The lower body half of a small six-legged indoor toy carries its axles, motor and cells. Datum: middle axle's centre; x left, y rearward, z up, mm.
- Three 1.5 axles along x, their ends knurled 0.04 proud, turn at y -16.8, 0 and 16.8; hubs start at x ±10.9.
- Pressed gear pins, knurled 0.04 proud: left, 1.0 at y ±8.4, z 0, gears from x 10.75; right, 0.8 at y 6.69, z 1.92, wheel radius 4.98 from x -9.55.
- Motor from x -5.5 to 5.5 at y 1.65, z 5.55, end bosses 4.0 (right) and 2.6. It must keep its mesh.
- Two LR44 cells flat at y ±8.4, changed from below; the front one has its minus pole up, the rear one its plus. A spring bridge on the door joins them and presses them up. Over each lies a 0.12 strip contact with a 1.5 hole at x 4, its tongue reaching down to the cell.
- Upper half from z 4; it lands on the screw bosses at z 6.9, presses the motor down and keeps the switch in; 1.7 x 5 screws at y -12.6 and 12.8.
- Switch 8.5 x 3.7 x 3.5 at y 20.4, lever down.
- Door 12.4 x 1.6, y -19.5 to 15.9; M1.6 screw at y -17.2; two tabs 1.8 wide at x ±5.2 reach 1 beyond its rear edge, and it slides 1.2 forward to come off.
- 25 N on a middle bearing.
- 500,000 a year.

Everything that sets a gear distance belongs in one piece, so this half holds the axles, the gear pins and the motor. It is injection moulded in ABS as an open tub with 1.1 walls, parted at z 4. A slide on each flank forms the bosses and their holes.

Axle bosses end at x ±10.7, which leaves the hubs 0.2 of float. The holes are 1.6. At 25 N a bearing about 2.7 long sees 25 / (1.5 x 2.7) = 6 MPa on average, and more at its outer edge. The right middle boss is 3.6 across instead of 4, because the wheel's tips pass 1.98 from that axle. Pins press to the floors of blind holes, which sets their heads.

Cell wells of 12 stand between the axles and brace the flanks. Two ribs carry the motor's bosses in seats without play, open upward for assembly; the upper half presses them home. Pegs above the wells are staked over the cell contacts, and a boss takes a heat-set insert for the door's screw.

The model, in CadQuery:

```python
"""Lower chassis."""

import math
import cadquery as cq

SIDES = (1, -1)  # left, right
DRAFT = 1
TRAIN_MODULE, AXLE_GEAR_TEETH, IDLER_TEETH = 0.35, 28, 20
REDUCTION_MODULE, PINION_TEETH, WHEEL_TEETH, INPUT_TEETH = 0.3, 10, 31, 36
PINION_SHIFT = 0.2  # against undercut
GEAR_X, GEAR_W = 12.85, 1.5  # outer face and width of the gears on the axles and of the idlers
WHEEL_X, WHEEL_W = 10.75, 1.2  # outer face and width of the compound gear's wheel
SMALL_PINION_W = 2.6
IDLER_HUB_OUT = 0.5
IDLER_HUB_IN = 0.6
FLOAT = 0.2  # end float on each side of what turns; axles and pins are pressed to the floors of their blind holes, which set it
PRESS = 0.01
RUN = 0.1  # play of the gears on their pins and of the axles in their bosses; the knurls pass through it
LEAD_IN = 0.2
IDLER_Y = TRAIN_MODULE * (AXLE_GEAR_TEETH + IDLER_TEETH) / 2
AXLE_PITCH = 2 * IDLER_Y
AXLE_YS = (-AXLE_PITCH, 0, AXLE_PITCH)
FIRST_CENTRES = REDUCTION_MODULE * ((PINION_TEETH + WHEEL_TEETH) / 2 + PINION_SHIFT)
SECOND_CENTRES = REDUCTION_MODULE * ((PINION_TEETH + INPUT_TEETH) / 2 + PINION_SHIFT)
COMPOUND_ANGLE = 16  # up from the rearward line through the middle axle
COMPOUND_Y = SECOND_CENTRES * math.cos(math.radians(COMPOUND_ANGLE))
COMPOUND_Z = SECOND_CENTRES * math.sin(math.radians(COMPOUND_ANGLE))
MOTOR_Z = 5.55
MOTOR_ANGLE = 180 - math.degrees(math.asin((MOTOR_Z - COMPOUND_Z) / FIRST_CENTRES))
MOTOR_Y = COMPOUND_Y + FIRST_CENTRES * math.cos(math.radians(MOTOR_ANGLE))
AXLE_D = 1.5
IDLER_PIN = (1, 6.2, 2, 0.8)  # shank, its length, head, its height
COMPOUND_PIN = (0.8, 7, 1.5, 0.55)
IDLER_PIN_X = GEAR_X + IDLER_HUB_OUT + FLOAT
COMPOUND_PIN_X = WHEEL_X + SMALL_PINION_W + FLOAT
WALL = 1.1
SPLIT_Z, LEDGE_Z, END_TOP_Z = 4, 8, 7.3
BELLY_Z = -5.55
LOBES = [(-16, 9.5, 10.5, END_TOP_Z), (0.3, 9.2, 21, LEDGE_Z), (16, 9.6, 10, END_TOP_Z)]  # y of the middle, half width, half length, top
TUB_FLANK = [(BELLY_Z, 0.9), (-2.5, 0.4), (0.5, 0.14), (SPLIT_Z, 0)]  # z, and how far the flank stands in there
END_TUCK = 2.4  # the ends draw in so much faster than the flanks
NOSE_Y, NOSE_R = -22.8, 8  # the hollow between the two prongs
BOSS_X, AXLE_BOSS_D, IDLER_BOSS_D = 10.7, 4, 3.1
IDLER_BOSS_X = GEAR_X - GEAR_W - IDLER_HUB_IN - FLOAT
COMPOUND_BOSS_X, RIGHT_BOSS_D = WHEEL_X - WHEEL_W - FLOAT, 3.6  # the compound gear's boss and the one beside its wheel are slimmer
BOSS_ROOT_X, PIN_SEAT_L, PIN_SEAT_W = 7.7, 5, 3
FLOOR_Z = BELLY_Z + WALL
CELL_CAP_H = 0.3
CELL_YS = (-IDLER_Y, IDLER_Y)
WELL_D, WELL_TOP_Z, CEILING_Z = 12, 0.5, 1.5  # the bridge presses the cells up against the wells' tops
CAP_ROOM_D = 9.6  # the front well is stepped for the minus cap: a cell that is upside down stops 0.3 lower, where the unloaded contact may still just touch it, so the board blocks reversed cells too
SIGN_Y, SIGN_L, SIGN_W, SIGN_DEPTH = 3.2, 2.2, 0.6, 0.15  # minus and plus in the wells' tops, for the pole that goes in first
WEB_W = 7.2
STRIP_T = 0.12
BRIDGE_ROOM = (9.8, 10.4, 1)
CONTACT_X = 4
CONTACTS = [(CONTACT_X, y) for y in CELL_YS]  # x, y
CONTACT_WINDOW = (1.7, 5.6, 3)  # its distance from the peg, length, width
PEG_D = 1.4
PEG_HEAD_D = 2.6
PEG_HEAD_H = 0.6
DOOR_W, DOOR_T, DOOR_YS, DOOR_NOSE_R, DOOR_PLAY, DOOR_SLIDE = 12.4, 1.6, (-19.5, 15.9), 5, 0.15, 1.2
DOOR_L, DOOR_SCREW_Y = DOOR_YS[1] - DOOR_YS[0], -17.2
TAB_X = 5.2
TAB_W = 1.8
TAB_REACH = 1
INSERT_D, INSERT_L, INSERT_BOSS_D = 2.6, 3, 5.6  # heat-set insert M1.6 x 3
DOOR_SCREW = (1.6, 0.35, 5, 3, 0.95)  # captive screw M1.6 x 5 with an ISO 7046 head: thread, pitch, length, head, its height
MOTOR_L = 11
MOTOR_X = -5.5
MOTOR_BOSS_D = 4
MOTOR_REAR_D = 2.6
SADDLES = [(-1, MOTOR_BOSS_D, 8.2), (1, MOTOR_REAR_D, 4.8)]  # side, the bearing boss that lies in it without play, width
SADDLE_T, SADDLE_HORN, SADDLE_FOOT_W, SADDLE_FOOT_Z, SADDLE_LEAD_IN = 1.2, 0.8, 10.6, -2.5, 0.3  # the horns stand so high over the motor's axis
SLIDE_SWITCH_L = 8.5  # body length along the travel
SLIDE_SWITCH_W = 3.7  # body width
SLIDE_SWITCH_H = 3.5  # body height, along the lever
SLIDE_SWITCH_LEVER_X = 2  # lever size along the travel
SLIDE_SWITCH_LEVER_Y = 1.5  # lever size across
SLIDE_SWITCH_TRAVEL = 2  # travel from one position to the next
SWITCH_Y = 20.4
SWITCH_PLAY = 0.15
LEVER_PLAY = 1
FENCE_H = 2
SWITCH_Z = FLOOR_Z + 0.4  # its seat: the lever ends just short of the door's face
BODY_SCREW, BODY_SCREW_YS, SCREW_BOSS_D = (1.7, 5, 3.2, 1.4), (-12.6, 12.8), 3.6  # thread, length, head, its height
PILOT = 0.8  # of the thread's diameter
SCREW_PLAY = 0.2
TIP_ROOM = 0.6


def level(z, x=0, y=0):
    """A workplane at that height."""
    return cq.Workplane("XY", origin=(x, y, z))


def across(x, y, z, side=1):
    """A plane on a crosswise axis that faces that side, its x rearward."""
    return cq.Plane((x, y, z), (0, 1, 0), (side, 0, 0))


def taper(d, length):
    """The radius to which a diameter has narrowed by its draft over that length."""
    return d / 2 - length * math.tan(math.radians(DRAFT))


def drafted(d, length):
    """A round boss, or the cutter for a round well, that narrows upward by its draft."""
    return cq.Solid.makeCone(d / 2, taper(d, length), length)


def bore(d, z0, z1):
    """The cutter for a hole along z, with a lead-in at its lower end."""
    return (
        cq.Workplane("XZ")
        .polyline([(0, z0), (d / 2 + LEAD_IN / 2, z0), (d / 2, z0 + LEAD_IN), (d / 2, z1), (0, z1)])
        .close()
        .revolve(360, (0, 0, 0), (0, 1, 0))
    )


def lobe_loft(y, half_w, half_l, levels):
    """A lobe through ellipses at (z, inset of the flanks, inset of the ends)."""
    wires = [
        level(z, 0, y).ellipse(half_l - end_inset, half_w - inset, rotation_angle=90).val()
        for z, inset, end_inset in levels
    ]
    return cq.Workplane(obj=cq.Solid.makeLoft(wires))


def nose(z0, z1, wall, lean):
    """The hollow between the prongs, which deepens by lean from z0 to z1."""
    plane = cq.Plane((0, NOSE_Y - NOSE_R, z0), (0, -1, 0), (0, 0, z1 - z0))
    return cq.Solid.makeCone(NOSE_R + wall, NOSE_R + wall + lean, abs(z1 - z0)).moved(cq.Location(plane))


def tub_body(wall=0):
    """The lower chassis' outer shape, or with a wall the room in it."""
    front, middle, rear = [
        lobe_loft(y, half_w, half_l, [(max(z, BELLY_Z + wall), wall + inset, wall + END_TUCK * inset) for z, inset in TUB_FLANK])
        for y, half_w, half_l, _ in LOBES
    ]
    return front.union(middle).union(rear).cut(nose(SPLIT_Z, BELLY_Z, wall, TUB_FLANK[0][1]))


BOSSES = [
    *[(side, y, 0, AXLE_BOSS_D, BOSS_X, AXLE_D + RUN, BOSS_ROOT_X - WALL) for side in SIDES for y in AXLE_YS[::2]],
    *[(side, 0, 0, d, BOSS_X, AXLE_D + RUN, MOTOR_L / 2 - LEAD_IN) for side, d in zip(SIDES, (AXLE_BOSS_D, RIGHT_BOSS_D))],  # the middle axle also passes through the motor's saddles
    *[(1, y, 0, IDLER_BOSS_D, IDLER_BOSS_X, IDLER_PIN[0] - PRESS, IDLER_PIN_X - IDLER_PIN[1]) for y in (-IDLER_Y, IDLER_Y)],
    (-1, COMPOUND_Y, COMPOUND_Z, RIGHT_BOSS_D, COMPOUND_BOSS_X, COMPOUND_PIN[0] - PRESS, COMPOUND_PIN_X - COMPOUND_PIN[1]),
]


def side_holes():
    """The holes for axles and gear pins in the flanks."""
    return [
        bore(hole_d, 0, end - depth).val().moved(cq.Location(across(side * end, y, z, -side)))
        for side, y, z, _, end, hole_d, depth in BOSSES
    ]


def tub_fittings():
    """All that stands in the lower chassis."""
    high = CEILING_Z - FLOOR_Z
    # cell wells, tied to the flanks by webs that hold the gear pins
    inside = level(FLOOR_Z).pushPoints([(0, y) for y in CELL_YS]).rect(2 * BOSS_X, WEB_W).extrude(high, taper=DRAFT)
    for y in CELL_YS:
        inside = inside.union(drafted(WELL_D + 2 * WALL, high).moved(cq.Location((0, y, FLOOR_Z))))
    # roof over the bridge
    inside = inside.union(level(FLOOR_Z).rect(BRIDGE_ROOM[0] + 2 * WALL, BRIDGE_ROOM[1] + 2 * WALL).extrude(BRIDGE_ROOM[2]))
    # seat of the compound gear's pin
    inside = inside.union(
        level(CEILING_Z, -BOSS_X + PIN_SEAT_L / 2, COMPOUND_Y)
        .rect(PIN_SEAT_L, PIN_SEAT_W)
        .extrude(COMPOUND_Z - CEILING_Z + RIGHT_BOSS_D / 2)
    )
    # feet that tie the motor's saddles to the flanks
    inside = inside.union(
        level(FLOOR_Z)
        .pushPoints([(side * (MOTOR_L / 2 + SADDLE_T), 0) for side in SIDES])
        .rect(2 * SADDLE_T, SADDLE_FOOT_W)
        .extrude(SADDLE_FOOT_Z - FLOOR_Z)
    )
    # boss for the door's insert
    inside = inside.union(drafted(INSERT_BOSS_D, INSERT_L).moved(cq.Location((0, DOOR_SCREW_Y, FLOOR_Z))))
    # fence round the switch
    return inside.union(
        level(FLOOR_Z, 0, SWITCH_Y)
        .rect(SLIDE_SWITCH_L + 2 * (SWITCH_PLAY + WALL), SLIDE_SWITCH_W + 2 * (SWITCH_PLAY + WALL))
        .extrude(FENCE_H)
    )


def saddle(side, boss_d, width):
    """A rib between the cell wells, with a seat for one of the motor's bearing bosses."""
    x, top = side * (MOTOR_L + SADDLE_T) / 2, MOTOR_Z + SADDLE_HORN
    r = boss_d / 2
    seat = (
        cq.Workplane(across(x, MOTOR_Y, MOTOR_Z))
        .moveTo(r, 0)
        .lineTo(r, SADDLE_HORN - SADDLE_LEAD_IN)
        .lineTo(r + SADDLE_LEAD_IN / 2, SADDLE_HORN)
        .lineTo(-r - SADDLE_LEAD_IN / 2, SADDLE_HORN)
        .lineTo(-r, SADDLE_HORN - SADDLE_LEAD_IN)
        .lineTo(-r, 0)
        .threePointArc((0, -r), (r, 0))
        .close()
        .extrude(SADDLE_T, both=True)
    )
    foot = level(FLOOR_Z, x, 0).rect(SADDLE_T, SADDLE_FOOT_W).extrude(CEILING_Z - FLOOR_Z, taper=DRAFT / 2)
    rib = level(FLOOR_Z, x, MOTOR_Y).rect(SADDLE_T, width).extrude(top - FLOOR_Z, taper=DRAFT / 2)
    return foot.union(rib).cut(seat)


def cell_pockets():
    """Wells for two LR44 cells, and the room for the bridge between them."""
    pockets = level(BELLY_Z).rect(*BRIDGE_ROOM[:2]).extrude(BRIDGE_ROOM[2])
    for y in CELL_YS:
        pockets = pockets.union(drafted(WELL_D, WELL_TOP_Z - BELLY_Z).moved(cq.Location((0, y, BELLY_Z))))
    # the step round the front cell's cap
    pockets = pockets.cut(level(WELL_TOP_Z, 0, CELL_YS[0]).circle(WELL_D / 2).circle(CAP_ROOM_D / 2).extrude(-CELL_CAP_H))
    # polarity signs
    signs = level(WELL_TOP_Z).pushPoints([(0, y - SIGN_Y) for y in CELL_YS]).rect(SIGN_L, SIGN_W).extrude(SIGN_DEPTH)
    signs = signs.union(level(WELL_TOP_Z, 0, CELL_YS[1] - SIGN_Y).rect(SIGN_W, SIGN_L).extrude(SIGN_DEPTH))
    return pockets.union(signs)


def floor_windows():
    """Openings between the inside and the underside of the lower chassis."""
    gap, length, width = CONTACT_WINDOW
    # for the contacts' tongues
    windows = level(CEILING_Z).pushPoints([(x - gap - length / 2, y) for x, y in CONTACTS]).rect(length, width).extrude(-WALL)
    # for the switch's lever
    windows = windows.union(
        level(BELLY_Z, 0, SWITCH_Y)
        .rect(SLIDE_SWITCH_LEVER_X + SLIDE_SWITCH_TRAVEL + LEVER_PLAY, SLIDE_SWITCH_LEVER_Y + LEVER_PLAY)
        .extrude(SWITCH_Z - BELLY_Z)
    )
    windows = windows.union(
        level(BELLY_Z, 0, DOOR_SCREW_Y).circle((DOOR_SCREW[0] + SCREW_PLAY) / 2).extrude(SWITCH_Z - BELLY_Z)
    )
    # for the door's tabs
    return windows.union(
        level(FLOOR_Z)
        .pushPoints([(side * TAB_X, DOOR_YS[1] + (TAB_REACH - WALL - DOOR_SLIDE) / 2) for side in SIDES])
        .rect(TAB_W + 2 * DOOR_PLAY, TAB_REACH + WALL + DOOR_SLIDE + 2 * DOOR_PLAY)
        .extrude(-(WALL + DOOR_PLAY))
    )


def pegs():
    """They pass through the contact strips, over which their ends are heat-staked into heads."""
    shanks = level(CEILING_Z).pushPoints(CONTACTS).circle(PEG_D / 2).extrude(STRIP_T)
    heads = level(CEILING_Z + STRIP_T).pushPoints(CONTACTS).circle(PEG_HEAD_D / 2).extrude(PEG_HEAD_H)
    return shanks.union(heads)


def door_rails():
    """Rails beside the door, and behind it a lip for its tabs."""
    length = DOOR_L - DOOR_NOSE_R + DOOR_PLAY
    start = DOOR_YS[0] + DOOR_NOSE_R
    outer = (
        level(BELLY_Z, 0, start)
        .rect(DOOR_W + 2 * (DOOR_PLAY + WALL), length + TAB_REACH + WALL, centered=(True, False))
        .extrude(-DOOR_T)
    )
    room = level(BELLY_Z, 0, start).rect(DOOR_W + 2 * DOOR_PLAY, length, centered=(True, False)).extrude(-DOOR_T)
    return outer.cut(room)


def lower_chassis():
    tub = tub_body()
    for side, y, z, d, end, _, _ in BOSSES:
        tub = tub.union(drafted(d, end - BOSS_ROOT_X).moved(cq.Location(across(side * BOSS_ROOT_X, y, z, side))))
    tub = tub.cut(tub_body(WALL))
    tub = tub.union(tub_fittings().intersect(tub_body(WALL / 2)))
    # the switch's pocket, whose rear corners reach into the wall
    tub = tub.cut(
        level(SWITCH_Z, 0, SWITCH_Y)
        .rect(SLIDE_SWITCH_L + 2 * SWITCH_PLAY, SLIDE_SWITCH_W + 2 * SWITCH_PLAY)
        .extrude(SLIDE_SWITCH_H)
    )
    # round seat under the motor's pinion
    tub = tub.cut(
        cq.Workplane(across(MOTOR_X, MOTOR_Y, MOTOR_Z, -1)).circle(MOTOR_BOSS_D / 2 + LEAD_IN).extrude(BOSS_X + MOTOR_X)
    )
    for row in SADDLES:
        tub = tub.union(saddle(*row))
    for y in BODY_SCREW_YS:  # screw bosses
        tub = tub.union(drafted(SCREW_BOSS_D, LEDGE_Z - WALL - CEILING_Z).moved(cq.Location((0, y, CEILING_Z))))
    tub = tub.union(door_rails())
    tub = tub.cut(cell_pockets()).cut(floor_windows())
    tub = tub.union(pegs())
    # for a heat-set insert M1.6 x 3, which melts the hole wider and which the screw draws onto the floor
    tub = tub.cut(level(FLOOR_Z, 0, DOOR_SCREW_Y).circle(INSERT_D / 2).extrude(INSERT_L))
    # pilot holes
    tub = tub.cut(
        level(LEDGE_Z - WALL)
        .pushPoints([(0, y) for y in BODY_SCREW_YS])
        .circle(PILOT * BODY_SCREW[0] / 2)
        .extrude(-(BODY_SCREW[1] - WALL + TIP_ROOM))
    )
    for hole in side_holes():
        tub = tub.cut(hole)
    return tub


result = lower_chassis()
```
